When a bicycle with a stepless ball-drive hub is pushed backward, the axles of its six 26 mm balls skew, and something must catch them before the balls touch the carrier's posts, 1 mm away. Taking the tops of the three posts as zero, the balls' centres lie at −13.5 mm on a 33 mm radius and shift up to 0.8 mm toward the posts' tops under load; each axle has 10 mm ball guides at +3 and −30 mm, which don't spin, and tilts 18 degrees each way along its radius, its far guide held sideways by a 10.15 mm radial slot in the carrier. The part is clamped by three M4 pins with 6 mm shoulders, on a 36 mm radius midway between balls, placed to ±0.1 mm; a moving plate begins at 1.6 mm, rings turn outside 43 mm radius, the hub's fixed 14 mm axle runs through the middle, no drive torque passes through, and 100,000 are made a year.

A flat piece with six open slots does this, pierced and blanked from hardened spring steel strip 1.5 mm thick, which leaves 0.1 mm to the moving plate.

The slots are 10.9 mm wide. At the plate's upper face a guide's radius is √(5² − 1.5²) = 4.77 mm, so it has 0.68 mm to either side. Over 31.5 mm to the far guide this is 1.2 degrees, and the ball's centre has then moved only about 0.35 mm of its 1 mm. The slots' edges stand 1.6 mm from the balls, and 0.8 mm when load shifts these.

The pins pass through eyes of 4.1 × 4.5 mm, long along the radius. They allow ±0.25 mm for the posts' scatter, while their flanks still centre the plate and fix its angle. The 30 mm bore and three round holes are pierced with them.

The part in OpenSCAD (millimetres):

```openscad
// Stop plate. Its radial slots hold the planet axles' skew to about 1 degree, so that the balls don't touch the posts.
// The posts hold it clear of the balls, which load moves toward it.

$fn = 96;

BALLS = 6;
PLATE_R = 40.5;
SLOT_FOOT = 27.5;
POSTS = 3;
POST_R = 36;
RIM_HOLE_D = 10;
RIM_HOLE_R = 32;
BALL_ANGLES = [for (k = [0 : BALLS - 1]) 30 + 360 / BALLS * k];
STOP_T = 1.5;
STOP_SLOT_W = 10.9;
STOP_BORE = 30;
// the pivot pins' eyes are long along the radius: they take up the posts' scatter, and still centre the plate
STOP_EYE_W = 4.1;
STOP_EYE_L = 4.5;

function polar(r, angle) = [r * cos(angle), r * sin(angle)];

// The same corners, repeated round the axis.
function turned(points, angles) = [
    for (a = angles, p = points)
        [p.x * cos(a) - p.y * sin(a), p.x * sin(a) + p.y * cos(a), p.z]
];

function xy(p) = [p.x, p.y];
function unit(v) = v / norm(v);

// Arc of radius r that rounds corner p between its neighbours a and b.
function corner_arc(a, p, b, r) =
    let (
        u = unit(a - p),
        v = unit(b - p),
        half = acos(u * v) / 2,
        inward = unit(u + v),
        along = unit(v - u),
        centre = p + inward * r / sin(half),
        steps = ceil($fn * (180 - 2 * half) / 360)
    )
    [
        for (i = [0 : steps])
            let (t = (2 * i / steps - 1) * (90 - half))
            centre + r * (sin(t) * along - cos(t) * inward)
    ];

// Closed outline with each corner rounded to its own radius.
function rounded(corners) =
    let (n = len(corners))
    [
        for (i = [0 : n - 1])
            each corner_arc(
                xy(corners[(i + n - 1) % n]),
                xy(corners[i]),
                xy(corners[(i + 1) % n]),
                corners[i].z
            )
    ];

// corners as [x, y, rounding radius]
STOP_SIDE = [
    [SLOT_FOOT - STOP_SLOT_W / 2 - 0.3, STOP_SLOT_W / 2, STOP_SLOT_W / 2 - 0.5],
    [PLATE_R - 0.3, STOP_SLOT_W / 2, 1]
];
STOP_TIP = concat(polar(PLATE_R + 0.8, 180 / BALLS), 20);
STOP_OUTLINE = turned(
    [
        for (i = [len(STOP_SIDE) - 1 : -1 : 0])
            [STOP_SIDE[i].x, -STOP_SIDE[i].y, STOP_SIDE[i].z],
        each STOP_SIDE,
        STOP_TIP
    ],
    BALL_ANGLES
);

module slot(length, width) {
    hull()
        for (side = [-1, 1])
            translate([side * (length - width) / 2, 0])
                circle(d = width);
}

module holes() {
    circle(d = STOP_BORE);

    for (k = [0 : POSTS - 1]) {
        rotate(180 / POSTS + 360 / POSTS * k)
            translate([RIM_HOLE_R, 0])
                circle(d = RIM_HOLE_D);

        rotate(360 / POSTS * k)
            translate([POST_R, 0])
                slot(STOP_EYE_L, STOP_EYE_W);
    }
}

linear_extrude(height = STOP_T)
    difference() {
        polygon(rounded(STOP_OUTLINE));
        holes();
    }
```
